In a toy's lifting gear this part passes the drive on between two stages and slows it by 5.6 in each. It turns on a fixed 2 mm steel pin. Heights count from its seat, a post about 4 mm across. The driving pinion has 10 teeth, module 0.5, shifted +0.4, stands 16.55 mm away and spans -0.3 to 4.2. The driven wheel has 56 teeth, module 0.7, shifted -0.4, stands 23.15 mm away and spans 4.3 to 6.7; it may need 0.32 N m. A cover plate lies from 2.6 to 4.1, with a round passage 9.8 mm across that ends in a ceiling at 7.0. Below, another wheel turns with its top at -0.3 and comes within 2.2 mm of the axis. Grease is allowed, noise should be low, and the yearly need is 200,000.

Two ratios of 5.6 against the given gears call for a 56-tooth wheel of module 0.5 and a 10-tooth pinion of module 0.7. I mould both as one acetal piece: it runs on steel with little wear, and no press fit has to carry the torque.

The wheel is 2 mm thick and lies under the cover plate. The pinion above it is 4.7 mm long and 8.8 mm across, so it passes the 9.8 mm opening and covers the driven wheel's whole face. At 0.32 N m it carries 0.32/0.0196 = 16 N. Its profile is shifted +0.4 to match its mate and to thicken the roots of so few teeth. The total height of 6.7 mm leaves 0.3 mm end play.

A ring in the wheel's top is sunk by 0.6 mm. The gate sits in a 0.5 mm deep pocket, 3.3 mm from the axis: outside the seat, and clear of the wheel that runs close below.

CAD program (CadQuery, mm):

```python
"""Second gear."""

import math
import cadquery as cq

GEAR_BORE = 2.15
LEAD = 0.3  # chamfer at the mouth of a bore
MODULE = 0.5
SHIFT = 0.4
BACKLASH = 0.08
ADDENDUM = 1.15  # modules: long teeth stay in mesh through the play of bores and moulds
PINION = 10
SPUR = 56
FACE = 2
GATE_R, GATE_POCKET = 3.3, (2, 0.5)  # the gears' gates lie outside their thrust seats, in a pocket where the next piece runs close
LAST_MODULE = 0.7
LAST_PINION_FACE = 4.7


def step(a, length, angle):
    return (a[0] + length * math.cos(math.radians(angle)), a[1] + length * math.sin(math.radians(angle)))


def teeth(count, module=MODULE, shift=0, backlash=BACKLASH, addendum=ADDENDUM, at=0):
    """The outline of an involute gear (20 degrees) at height at, with a tooth on +x."""
    pitch, alpha = module * count / 2, math.radians(20)
    base, tip, root = pitch * math.cos(alpha), pitch + module * min(addendum + shift, 1.3), pitch - module * (addendum + 0.25 - shift)
    involute = lambda a: math.tan(a) - a
    half = lambda r: math.degrees((module * (math.pi / 2 + 2 * shift * math.tan(alpha)) - backlash) / (2 * pitch) + involute(alpha) - involute(math.acos(min(base / r, 1))))
    low = max(base, root)
    middle = (low + tip) / 2
    outline = cq.Workplane("XY", origin=(0, 0, at)).moveTo(*step((0, 0), root, -half(low)))
    for k in range(count):
        point = lambda r, a: step((0, 0), r, 360 * k / count + a)
        if low > root:
            outline = outline.lineTo(*point(low, -half(low)))
        outline = (
            outline.threePointArc(point(middle, -half(middle)), point(tip, -half(tip)))
            .lineTo(*point(tip, half(tip)))
            .threePointArc(point(middle, half(middle)), point(low, half(low)))
        )
        if low > root:
            outline = outline.lineTo(*point(root, half(low)))
        outline = outline.lineTo(*point(root, 360 / count - half(low)))
    return outline.close()


module = LAST_MODULE
face = LAST_PINION_FACE

spur = teeth(SPUR, shift=-SHIFT).extrude(FACE)
recess = (
    cq.Workplane("XY", origin=(0, 0, FACE - 0.6))
    .circle((MODULE * SPUR - 4.5) / 2)
    .circle(module * (PINION + 4) / 2)
    .extrude(0.6)
)
pinion = teeth(PINION, module, SHIFT, at=FACE).extrude(face)
gate = cq.Workplane("XY").center(GATE_R, 0).circle(GATE_POCKET[0] / 2).extrude(GATE_POCKET[1])

gear = spur.cut(recess).union(pinion)
gear = gear.faces(">Z").workplane(origin=(0, 0, 0)).hole(GEAR_BORE)
gear = gear.faces("<Z").edges(cq.selectors.NearestToPointSelector((0, 0, 0))).chamfer(LEAD)

result = gear.cut(gate)
```
